A laser scanner spins on top of a cleaning robot, and needs a fixed guard that it can see through. Heights are from the floor, radii from the scanner's axis, in mm.

- Scanner head: radius 30, top at 91.8. Its two eyes, a laser and a lens, look out side by side between 78 and 87, their middles 11.5 to each side of the axis. It measures only where both see.
- Hide no more than 30° of its circle in all.
- The whole robot must pass under furniture at 105.
- The guard takes 150 N sideways on its top, when the robot runs into a low rail.
- It stands on a deck with its top at 72.5 and a hole of radius 36.1. A cover panel lies over the deck, with its underside at 74.4, its top at 77 and a hole of radius 39.
- The deck has three cups, 6.8 wide with floors at 64.5 and a 3.3 hole from below, at radius 44: straight ahead, and 50° to each side of straight behind.
- Yearly need: 60,000.

The push from the rail and the scanner's view decide the posts. Four moulded ones would have to be about 3 mm wide and nearly 4 mm deep. From the axis they would hide about 23°, but the eyes sit beside it, so each post would cross the laser's line and then the lens's, for about 7.8° each: 4 × 2 × 7.8° = 62°, twice the 30° allowed.

So the posts are four hardened steel pins of 2 × 20 at radius 34.7, pressed and glued into bosses 5 wide on the ring and the cap. They hide 4 × 2 × 3.5° = 28°.

Between ring and cap they are 10.5 long and held at both ends. Being round, they share the load evenly: 150 N / 4 × 5.25 mm / 0.785 mm³ = 251 MPa in bending, and the cap's tipping adds about 9, which hardened steel takes easily. The tipping pulls on a pin with 150 N × 12.75 mm / 69.4 mm = 28 N, only 1 MPa on the glue. The rail also presses each pin against its socket in the ring, 4.5 deep, with 37.5 N / 9 mm² + 281 Nmm / 6.75 mm³ = 46 MPa. PC-ABS yields near 55 MPa and is tough, so it suits the knock better than plain ABS.

The slit runs from 77 to 87.5, just past the eyes. The cap's top is at 95, and its underside clears the head by 1.2.

Ring and cap are two injection mouldings. In one, the mould's steel would be caught between the bosses; apart, neither needs slides. The cap is as wide as the ring, radius 38, to cover its bosses, and the panel's hole of 39 still passes over it. The pins are pressed to the bottom of the cap's sockets, 5 deep, and then into the ring until they end flush with its foot. The program's result is the glued guard, drawn as one solid; its `guard` holds the two mouldings alone, with their sockets, for the moulds. Three ears with bosses hide under the panel and take screws from below.

The part in build123d (millimetres):

```python
"""Turret guard."""

import math
from build123d import *

ADD, CUT, KEEP = Mode.ADD, Mode.SUBTRACT, Mode.INTERSECT


def sin(degrees):
    return math.sin(math.radians(degrees))


def cos(degrees):
    return math.cos(math.radians(degrees))


def polar(r, degrees, centre=(0, 0)):
    return centre[0] + r * cos(degrees), centre[1] + r * sin(degrees)


def about(middle, size):
    return middle - size / 2, middle + size / 2


WALL = 2
DRAFT = 1
DEEP_DRAFT = 0.6
BOSS = 6.2
PILOT = 2.3
PANEL_Z = 77
PANEL_T = 2.6
DECK_Z = (70.5, 72.5)
CUP_Z = 64.5
TURRET_R = 38
TURRET_Z = 95
TURRET_SLIT = 87.5
TURRET_RING = (35.6, 38)
TURRET_PIN = (2, 20)  # hardened steel, to take a low rail at full speed and yet hide little from the two eyes
TURRET_PINS = [polar(34.7, a) for a in (0, 90, 180, 270)]
PIN_BOSS = 5
PIN_GRIP = 0.02  # a light press, which holds the pins while their glue sets
TURRET_SCREWS = [polar(44, a) for a in (50, 180, 310)]


def drafted(sketch, height, draft=DRAFT, mode=ADD):
    """Extrudes a sketch; its walls lean in by the draft as they leave the sketch's plane."""
    solids = []
    for face in sketch.faces():
        normal = face.normal_at()
        solid = Solid.extrude(face, normal * height)
        walls = [f for f in solid.faces() if abs(f.normal_at().dot(normal)) < 0.5]
        solids.append(solid.draft(walls, Plane(face.center(), z_dir=normal * height), draft) if draft else solid)
    add(solids, mode=mode)


def block(x, y, z, draft=DRAFT, r=0, mode=ADD, on=Plane.XY):
    """A drafted block with the spans x and y at z[0], running to z[1]."""
    with BuildSketch(on.offset(z[0])) as plan:
        with Locations((sum(x) / 2, sum(y) / 2)):
            Rectangle(abs(x[1] - x[0]), abs(y[1] - y[0]))
        if r:
            fillet(plan.vertices(), r)
    drafted(plan.sketch, z[1] - z[0], draft, mode)


def rounds(points, d, z, draft=DRAFT, mode=ADD, on=Plane.XY):
    """Drafted bosses, pins or holes, d across at z[0], running to z[1]."""
    with BuildSketch(on.offset(z[0])) as plan:
        with Locations(*points):
            Circle(d / 2)
    drafted(plan.sketch, z[1] - z[0], draft, mode)


def pilots(points, z, d=PILOT):
    """Drafted holes for thread-forming screws, with their mouths at z[0]."""
    rounds(points, d + 0.08, z, 0.8, CUT)


def side_view(profile):
    """Sketch in x and z. A point is (x, z), or (x, z, fillet)."""
    with BuildSketch(Plane.XZ) as section:
        Polygon(*[p[:2] for p in profile], align=None)
        for p in profile:
            if len(p) > 2:
                fillet(section.vertices().sort_by_distance((*p[:2], 0))[0], p[2])
    return section.sketch.face()


def turned(profile, mode=ADD, arc=(0, 360)):
    """Revolves a side view about z."""
    add(Solid.revolve(side_view(profile), arc[1] - arc[0], Axis.Z).rotate(Axis.Z, arc[0]), mode=mode)


(inner, outer), foot = TURRET_RING, DECK_Z[1]
with BuildPart() as guard:  # ring and cap, two mouldings
    turned([(0, TURRET_Z), (TURRET_R - 0.3, TURRET_Z, 1.6), (TURRET_R, TURRET_SLIT), (TURRET_R - WALL, TURRET_SLIT), (TURRET_R - WALL - 0.3, TURRET_Z - WALL, 0.6), (0, TURRET_Z - WALL)])
    turned([(inner + 0.1, foot), (outer, foot), (outer - 0.1, PANEL_Z, 0.6), (inner, PANEL_Z)])
    roof = TURRET_Z - WALL + 0.2
    rounds(TURRET_PINS, PIN_BOSS, (PANEL_Z, foot), DEEP_DRAFT)
    rounds(TURRET_PINS, PIN_BOSS, (roof, TURRET_SLIT), DEEP_DRAFT)
    rounds(TURRET_PINS, TURRET_PIN[0] - PIN_GRIP, (foot, foot + TURRET_PIN[1]), 0, CUT)  # sockets, right through the ring and blind in the cap
    for x, y in TURRET_SCREWS:  # ears
        with Locations(Rot(0, 0, math.degrees(math.atan2(y, x)))):
            block((outer - 1.5, math.hypot(x, y) + 4.5), about(0, 9), (foot, PANEL_Z - PANEL_T - 0.1), 0, 1)
    rounds(TURRET_SCREWS, BOSS, (CUP_Z, foot), -DEEP_DRAFT)
    pilots(TURRET_SCREWS, (CUP_Z, foot + 0.6))

with BuildPart() as glued:  # the pins fill their sockets and join ring and cap
    add(guard.part)
    rounds(TURRET_PINS, TURRET_PIN[0], (foot, foot + TURRET_PIN[1]), 0)

result = glued.part
```
